- Swings one finger of a robot gripper. A toothed sector drives it.
- Datum: the fixed pivot, with y toward the finger's pin 55 mm away.
- Both pivots: Ø4 pins in bushes of 4 × 5.5 × 12 mm, pressed into this part.
- Sector: 5 mm thick, centred in the width. It shares the pivot's bush and is tied by a Ø3 × 12 pin at y = 11; its tail reaches to y = 14.5.
- Width available: 12.4 mm between spacers at the pivot and in the finger's slot.
- A parallel link of 5 mm half width runs on the inner side, its axis 12.7 mm away at the closest.
- A fixed Ø3 stop pin for the sector crosses the whole width on the inner side. With the fingers shut, its centre is 5.4 mm inward of this part's axis, at y = 13.6.
- Motion: from 8° inward to 38° outward of the gripper's axis.
- Load: 2.1 N m about the pivot from the sector, and up to about 180 N along the part.
- Grease nearby, dry indoors, partly visible.
- 1,200 a year.

The bushes are 12 mm long and the gap is 12.4 mm, so a 12 mm width uses the bushes fully and leaves 0.2 mm of play a side. I mill the crank from 6061-T6, ream both eyes to 5.5 mm and anodise it.

The sector sits in a sawn slot, 5.1 mm wide and open at the pivot end. It runs to y = 15, just past the sector's tail. The cheeks left on either side are 3.45 mm thick and support the drive pin at both ends. The pin carries 2.1 / 0.011 = 190 N. On 3 mm by two cheeks that is 190 / (3 × 6.9) = 9 MPa, low for this alloy.

The eyes are Ø10, which leaves 2.25 mm round each bush. Between them the body is about 11 mm wide and bows outward, so it clears the stop pin by 1.2 mm with the fingers shut. A straight bar as wide as the eyes would run 1.1 mm into that pin. Between the eyes, the parallel link also has more room than beside a straight bar.

The model, in build123d:

```python
"""Crank."""

import math
from types import SimpleNamespace as Sizes
from build123d import *

def polar(r, angle):
    return r * math.cos(math.radians(angle)), r * math.sin(math.radians(angle))


PIN_PRESS = 0.03
LINK_LENGTH = 55
CRANK_KNEE, CRANK_WAIST = (11.5, 31), 11
LINK_W = 12
EYE_R = 5
BUSH_D = 5.5
SECTOR_T = 5
SECTOR_PIN = 11
SECTOR_SLOT = (SECTOR_PIN + 4, SECTOR_T + 0.1)  # in the crank: its end and its width


def chamfered(corners):
    """A turned profile (r, z); a third number chamfers that corner."""
    out = []
    for k, (r, z, *size) in enumerate(corners):
        for other in (corners[k - 1], corners[(k + 1) % len(corners)]) if size else ():
            share = size[0] / math.dist((r, z), other[:2])
            out.append((r + (other[0] - r) * share, z + (other[1] - z) * share))
        if not size:
            out.append((r, z))
    return list(dict.fromkeys(out))


def section(corners):
    return Face(Wire.make_polygon([(r, 0, z) for r, z in chamfered(corners)]))


def turned(corners):
    return Solid.revolve(section(corners), 360, Axis.Z)


def plain(places, d, depth, sink=0, ream=False, blind=False):
    """Holes that enter against the z of their places."""
    return [Sizes(place=p, d=d, depth=depth, sink=sink, ream=ream, blind=blind, tap=0, thread=0) for p in places]


def drilled(holes):
    """What the holes take away."""
    tools = []
    for h in holes:
        r, end = h.d / 2, -h.depth - (0 if h.blind else 0.4)
        if h.tap:
            wall = [(h.tap / 2, 0.2), (h.tap / 2, -h.thread), (r, -h.thread), (r, end)] if h.blind else [(h.tap / 2, 0.2), (h.tap / 2, end)]
        else:
            wall = [(h.sink / 2 + 0.2, 0.2), (r, r - h.sink / 2), (r, end)] if h.sink else [(r, 0.2), (r, end)]
        point = 0.6 * r if h.blind and not h.ream else 0
        tools.append(h.place * turned([(0, 0.2), *wall, (0, end - point)]))
    return tools


def link_holes(width):
    return plain([Pos(0, y, width / 2) for y in (0, LINK_LENGTH)], BUSH_D, width, ream=True)


def crank_holes():
    return link_holes(LINK_W) + plain([Pos(0, SECTOR_PIN, LINK_W / 2)], 3 - PIN_PRESS, LINK_W, ream=True)


def crank_outline():
    """Two eyes, and a knee between them that bows outward."""
    outer, inner = Vector(*CRANK_KNEE), Vector(CRANK_KNEE[0] - CRANK_WAIST, CRANK_KNEE[1])

    def touch(eye, corner, side):
        reach = corner - eye
        return eye + Vector(*polar(EYE_R, math.degrees(math.atan2(reach.Y, reach.X) + side * math.acos(EYE_R / reach.length))))
    root, tip = Vector(), Vector(0, LINK_LENGTH)
    with BuildSketch() as outline:
        with BuildLine():
            ThreePointArc(touch(root, inner, 1), (0, -EYE_R), touch(root, outer, -1))
            FilletPolyline(touch(root, outer, -1), outer, touch(tip, outer, 1), radius=3)
            ThreePointArc(touch(tip, outer, 1), (0, LINK_LENGTH + EYE_R), touch(tip, inner, -1))
            FilletPolyline(touch(tip, inner, -1), inner, touch(root, inner, 1), radius=8)
        make_face()
    return outline.sketch


with BuildPart() as crank:
    extrude(crank_outline(), LINK_W / 2, both=True)
    Box(4 * EYE_R, 2 * SECTOR_SLOT[0], SECTOR_SLOT[1], mode=Mode.SUBTRACT)
    add(drilled(crank_holes()), mode=Mode.SUBTRACT)

result = crank.part
```
